Design the piece that a gloved finger turns to choose the path through a three-way infusion stopcock. It also makes the seal. Heights are from the plane of the ports, Z = 0.

- The rigid barrel has a conical seat, 8.00 mm at Z = 0, radius growing 0.03 per mm upward, from Z = −3.5 to 2.1. Above it, to Z = 5.5, the same cone is 0.22 mm wider.
- Below is a ledge of 7.4 mm bore, Z = −4.8 to −5.8, then a 9.4 mm bore to the foot at −8. The rim is at Z = 6.
- 2 mm ports at 0°, 180° and 270°: all joined, or any one shut; all shut midway.
- Hold 5.5 bar for 96 hours; turn at 20 to 100 N mm, in oil.
- Fittings on the ports reach 5.6 mm from the port axis; pass over them.
- Show which ports are open. Red.
- 20 million a year.

One piece must seal, turn and point, so I mould it in red LDPE, soft enough to be its own gasket.

The plug is 8.17 mm at the ports, 0.17 mm over the seat, and its cone ends at Z = −2.1, which leaves a 4.2 mm sealing band. Below a 7.35 mm neck, an 8.0 mm bead snaps under the ledge, squeezed 7.5% on the way, and stops the cone creeping out.

A T of 2 mm passages matches the ports and leaves 1.1 mm of land midway. The plug is hollowed from both ends round 0.85 mm passage walls. Behind the shut-off face 1.3 mm remains, so that the seal doesn't sink.

Three arms with raised arrows stand over the open ways. They start at Z = 6.25, 0.65 mm above the fittings. At the barbs, 12.6 mm out, 100 N mm takes 8 N. The arms are cored from below.

The model, in CadQuery:

```python
"""Handle."""

from math import radians, tan
import cadquery as cq

DRAFT = 0.6
SLOPE = tan(radians(DRAFT))
BARREL_TOP, BARREL_FOOT = 6, -8
SEAT_D = 8
SEAT_TAPER = 0.03
BAND_END = -2.1
LEDGE_D = 7.4
LEDGE_Z = -5.8
WAY_D = 2  # the passages in ports and plug
FEMALE_PORTS = (180, 270)
PORTS = (0, *FEMALE_PORTS)
BOSS_D, RECESS_D = 10.8, 5.6
ARM_FOOT, ARM_TOP = BARREL_TOP + 0.25, 13
BARB_R, ARM_POINT = 12.6, 15.6
ARM_SIDE = [(4, 2.6), (8.7, 1.7), (BARB_R, 2.3)]  # root, waist, barb
ARROW_SIDE = [(6.1, 1), (9, 0.65), (BARB_R, 1.25)]
ARROW_POINT, ARROW_NOTCH, ARROW_H = 14, 6.8, 0.3
DROOP_R, DROOP = 9, 1.2
POCKET_R, POCKET_L, POCKET_W, POCKET_H = 9.4, 8, 1.4, 5.1
PLUG_D = SEAT_D + 0.17
JOURNAL_PLAY = 0.05  # in the guide over the band and in the ledge under it, which take the handle's tilt
NECK_D = LEDGE_D - JOURNAL_PLAY
BEAD_D, BEAD_H = 8, 0.7  # it bears on the ledge and keeps the cone in its seat
WAY_WALL, CORE_D, CORE_Z = 0.85, 5.5, -0.5  # the plug is cored from its foot, round the passages


def profile(points):
    """A closed half section, revolved about Z."""
    return cq.Workplane("XZ").polyline(points).close().revolve(360, (0, 0), (0, 1))


def on_seat(diameter, z):
    """The point at that height on the valve's cone, which has that diameter at the ports."""
    return diameter / 2 + SEAT_TAPER * z, z


def arrow(side, point, tail):
    """A waisted arrow along +X."""
    root, waist, barb = [(x, -y) for x, y in side]
    return (
        cq.Workplane("XY")
        .moveTo(tail, 0)
        .lineTo(*side[0])
        .threePointArc(side[1], side[2])
        .lineTo(point, 0)
        .lineTo(*barb)
        .threePointArc(waist, root)
        .close()
    )


def crown(top):
    """What lies under the handle's top, which droops toward the tips."""
    rim = (ARM_POINT, top - DROOP)
    return (
        cq.Workplane("YZ")
        .moveTo(*rim)
        .lineTo(ARM_POINT, ARM_FOOT)
        .lineTo(0, ARM_FOOT)
        .lineTo(0, top)
        .lineTo(DROOP_R, top)
        .tangentArcPoint(rim, relative=False)
        .close()
        .revolve(360, (0, 0), (0, 1))
    )


def drawn_in(outline, inset):
    """A smooth outline of lines and arcs on XY, moved inward."""
    prism = cq.Solid.extrudeLinear(cq.Face.makeFromWires(outline), cq.Vector(0, 0, 1))
    edges = []
    for side in prism.Faces():
        if abs(side.normalAt().z) > 0.5:
            continue
        edge = min(side.Edges(), key=lambda e: e.Center().z)
        start, middle, end = [
            p - side.normalAt(p) * inset
            for p in (edge.startPoint(), edge.positionAt(0.5), edge.endPoint())
        ]
        if edge.geomType() == "CIRCLE":
            edges.append(cq.Edge.makeThreePointArc(start, middle, end))
        else:
            edges.append(cq.Edge.makeLine(start, end))
    return cq.Wire.assembleEdges(edges)


def tee(radius, length):
    """A rod along X with a branch toward -Y."""
    return (
        cq.Workplane("YZ").circle(radius).extrude(length, both=True)
        .union(cq.Workplane("XZ").circle(radius).extrude(length))
    )


def turned(body, angle):
    """The body, turned to a port."""
    return body.rotate((0, 0, 0), (0, 0, 1), angle)


height, foot = ARM_TOP - ARM_FOOT + 1, BARREL_FOOT + 0.2
way, duct = WAY_D / 2, WAY_D / 2 + WAY_WALL

mark = (
    arrow(ARROW_SIDE, ARROW_POINT, ARROW_NOTCH)
    .extrude(height)
    .edges("|Z")
    .fillet(0.2)
    .translate((0, 0, ARM_FOOT + 1))
    .intersect(crown(ARM_TOP + ARROW_H))
)

# Boss and three arms, each with a raised arrow over an open way
plan = cq.Workplane("XY").circle(BOSS_D / 2).extrude(-1)
for angle in PORTS:
    plan = plan.union(turned(arrow(ARM_SIDE, ARM_POINT, 0).extrude(-1), angle))
outline = plan.faces(">Z").wires().val()
outline = outline.fillet2D(4, [v for v in outline.Vertices() if v.Center().Length < BOSS_D / 2 + 0.01])
outline = outline.fillet2D(0.9, [v for v in outline.Vertices() if v.Center().Length > BARB_R])
drafted = cq.Solid.makeLoft(
    [drawn_in(outline, 0), drawn_in(outline, SLOPE * height).moved(cq.Location(cq.Vector(0, 0, height)))],
    True,
)
handle = (
    cq.Workplane(obj=drafted)
    .translate((0, 0, ARM_FOOT))
    .intersect(crown(ARM_TOP))
)
handle = (
    handle.edges()
    .filter(lambda e: e.Center().z > ARM_TOP - DROOP - 0.3)
    .filter(lambda e: not (e.geomType() == "CIRCLE" and abs(e.radius() - DROOP_R) < 1e-3))
    .fillet(0.4)
)
for angle in PORTS:
    handle = handle.union(turned(mark, angle))

# Plug: sealing cone, neck and snap bead
handle = handle.union(
    profile([(0, ARM_FOOT), on_seat(PLUG_D + 0.4, ARM_FOOT), on_seat(PLUG_D, ARM_FOOT - 0.3),
             on_seat(PLUG_D, BAND_END), (NECK_D / 2, BAND_END - 1), (NECK_D / 2, LEDGE_Z),
             (BEAD_D / 2, LEDGE_Z), (BEAD_D / 2, LEDGE_Z - BEAD_H), (NECK_D / 2, foot), (0, foot)])
)

# Recess in the boss
recess = profile([(0, ARM_TOP), (RECESS_D / 2, ARM_TOP),
                  (RECESS_D / 2 - SLOPE * (ARM_TOP - duct), duct), (0, duct)])
handle = handle.cut(recess.edges("<Z").fillet(0.4))
handle = handle.edges(cq.selectors.NearestToPointSelector((0, 0, ARM_TOP))).fillet(0.2)

# The foot's core reaches up behind the shut-off face, so that the seal doesn't sink
core = profile([(0, foot), (CORE_D / 2 + SLOPE * (CORE_Z - foot), foot), (CORE_D / 2, CORE_Z), (0, CORE_Z)])
half_chord = ((CORE_D / 2) ** 2 - duct**2) ** 0.5
pocket = (
    cq.Workplane("XY", origin=(0, 0, CORE_Z))
    .moveTo(-half_chord, duct)
    .lineTo(half_chord, duct)
    .threePointArc((0, CORE_D / 2), (-half_chord, duct))
    .close()
    .extrude(way - CORE_Z)
    .edges("|Z")
    .fillet(0.3)
)

# T passage in its even wall
handle = handle.cut(core.cut(tee(duct, RECESS_D / 2))).cut(pocket).cut(tee(way, PLUG_D))

# The arms are cored from below
arm_core = (
    cq.Workplane("XY", origin=(POCKET_R, 0, ARM_FOOT))
    .slot2D(POCKET_L, POCKET_W)
    .extrude(POCKET_H, taper=1)
    .faces(">Z")
    .edges()
    .fillet(0.3)
)
for angle in PORTS:
    handle = handle.cut(turned(arm_core, angle))

result = handle
```
